At each end of a servo motor's magnet rotor there must be metal that a balancing machine can drill away, to bring the rotor within 2.5 g mm at 4,050 rpm. The ring sits on a 14.96 mm shaft seat; the front one fills the 3.5 mm between a collar and the rotor core, and both lie against magnets that reach 26 mm diameter and must not be bridged magnetically. The rotor is pushed through a 27.4 mm stator bore, and 20,000 rings are needed a year.

Steel against the magnets' ends would short their field, so the ring is bronze. It is a plain shape, pressed from powder and sintered, then reamed to 15 mm. That leaves 0.04 mm on the shaft for retaining compound, and a chamfer at each end of the bore leads it on.

The outside is 23 mm, inside the magnets' 26 mm, so the ring cannot touch the stator as the rotor goes in. The wall is then 4 mm. A hole 2.5 mm wide and 3 mm deep, drilled into the rim, leaves 1 mm under it and 0.5 mm at each side of the 3.5 mm thickness.

Such a hole takes out 14.7 mm³, or 0.11 g, at about 10 mm radius. That is 1 g mm, a fine enough step for a limit of 2.5.

The part in CadQuery (millimetres):

```python
"""Balance ring. Stock for balancing to G2.5, 2.5 g mm: each hole of 2.5 x 3 that the balancing machine drills into its rim takes out 1 g mm"""

import cadquery as cq

LEAD_IN = 0.5
CORE_BORE = 15
BALANCE_D, BALANCE_T = 23, 3.5
bore = CORE_BORE
d = BALANCE_D
height = BALANCE_T
lead_in = LEAD_IN

ring = (
    cq.Workplane("XY")
    .circle(d / 2)
    .circle(bore / 2)
    .extrude(height)
    .edges("%CIRCLE")
    .edges(cq.selectors.RadiusNthSelector(0))
    .chamfer(lead_in)
)

result = ring
```
